- Closes a service opening in the side of a robot arm that works in a blast room.
- The opening is round, 80 mm, in a flat steel wall 6 mm thick that can be tapped. Through it a fitter reaches a bolt on the gearbox inside.
- A rubber gasket, 2 mm thick, goes between and must be squeezed evenly to about 1.7 mm.
- No load but the gasket's pressure and flying grit.
- It is opened only for service, with ordinary spanners and sometimes under a coat of paint.
- Number needed: 20 a year.

A flat disc is all this needs, provided that it doesn't bow between its bolts and let grit under the rubber. I use 2 mm DC01 sheet with six bolts on a 100 mm circle, which puts them only 50 mm apart.

M8 is more than the load asks for, but a hexagon head of that size still takes a spanner through paint. The 9 mm holes leave 5.5 mm of sheet to the edge of the 120 mm disc. On the inside, the bolt heads stay clear of the 80 mm opening, so they press on gasket with wall behind it.

The rim laps the wall by 20 mm all round.

Outline and holes are laser cut together. There is no bend and no weld, and a lost cover is quickly cut again.

CAD program (FreeCAD, mm):

```python
"""Elbow cover."""

import math
import FreeCAD as App
import Part
from FreeCAD import Vector

CLEAR = {3: 3.4, 4: 4.5, 5: 5.5, 6: 6.6, 8: 9, 10: 11, 12: 13.5, 16: 18}
SHEET = 2
ELBOW_COVER_D = 120
ELBOW_COVER_PCD = 100


def circle_of(pcd, count, start=0.0):
    return [(pcd / 2 * math.cos(a), pcd / 2 * math.sin(a)) for a in (math.radians(start + 360 * k / count) for k in range(count))]


def holes(d, points=((0, 0),)):
    """Round holes through the sheet."""
    return [Part.makeCylinder(d / 2, SHEET + 2, Vector(x, y, -1)) for x, y in points]


ELBOW_COVER_BOLTS = circle_of(ELBOW_COVER_PCD, 6, 30)

cover = Part.makeCylinder(ELBOW_COVER_D / 2, SHEET)
cover = cover.cut(holes(CLEAR[8], ELBOW_COVER_BOLTS))

result = cover
Part.show(result)
```
